The grinder's wheel head slides on a box column, 300 mm wide and 175 mm deep. I want you to design the box's left side.

Datums are the column's front and the top of its foot plate.
- The front plate is 20 mm thick and the back plate 10 mm, with 145 mm between them.
- The cap's underside is 706 mm above the foot. Two cross ribs meet the inner face.
- A service plate lies on the outer face. Its four 6.6 mm holes are 45 and 145 mm behind the front, at heights of 84 and 604 mm. With the oil pump it weighs about 8 kg, and it holds switches that work at a 1 mm gap from a flag on the slide.

Worst load: the crane lifts the whole machine, 800 kg, by the column's top, 110 mm in front of the column. Grinding adds only 300 N, but the column must stay stiff and keep its shape for years. 180 a year.

The side is a flat plate, 706 x 145 x 12 mm, that fills the space between front, back, foot and cap. It is laser-cut from S235, which welds well, and stress-relieved with the welded column so that it doesn't creep out of shape later.

Strength is no issue. With 12 mm sides the box has a section of 12 480 mm² and a second moment of about 60 × 10⁶ mm⁴, with its neutral axis 71.5 mm behind the front. Lifting gives 7850/12 480 + 7850 × 182 × 52 / (60 × 10⁶) = about 2 MPa at this plate's front edge.

The thickness also lets the service plate screw straight into the side: four M6 threads, 12 mm deep, hold its 80 N with 20 N each. They are drilled and tapped after welding, because shrinkage would otherwise move them out of line with the service plate's holes. The switches' 1 mm gap lies square to the plate, and is set with their nuts.

The model, in OpenSCAD:

```openscad
// Left column side.

$fn = 96;

DECK_Z = 910;
DECK_T = 38;
DECK_TOP = DECK_Z + DECK_T;
TABLE_Y = 245;
WHEEL_D = 150;
WHEEL_RIM = 10;
WHEEL_Y = TABLE_Y + (WHEEL_D - WHEEL_RIM) / 2;  // the middle of the rim crosses the table's axis
HEAD_BACK = 135;
SLIDE_Y = WHEEL_Y + HEAD_BACK;
BLOCK_H = 40;
RAIL_Y = SLIDE_Y + BLOCK_H;
BAR_T = 35;
COLUMN_Y = RAIL_Y + BAR_T;
COLUMN_D = 175;
COLUMN_TOP = 1700;
FACE_T = 20;
SIDE_T = 12;
BACK_T = 10;
COLUMN_CAP_T = 18;
PLINTH_T = 28;
COLUMN_Z = DECK_TOP + PLINTH_T;
COLUMN_H = COLUMN_TOP - COLUMN_CAP_T - COLUMN_Z;
SERVICE_SCREWS = grid([570, 670], [1060, 1580]);
eps = 0.1;

// Every pair of the two rows of coordinates.
function grid(us, vs) = [for (u = us, v = vs) [u, v]];

module side() {
    difference() {
        translate([-SIDE_T / 2, FACE_T, 0])
            cube([SIDE_T, COLUMN_D - BACK_T - FACE_T, COLUMN_H]);

        for (p = SERVICE_SCREWS)
            translate([0, p[0] - COLUMN_Y, p[1] - COLUMN_Z])
                rotate([0, 90, 0])
                    cylinder(d = 6, h = SIDE_T + 2 * eps, center = true);
    }
}

side();
```
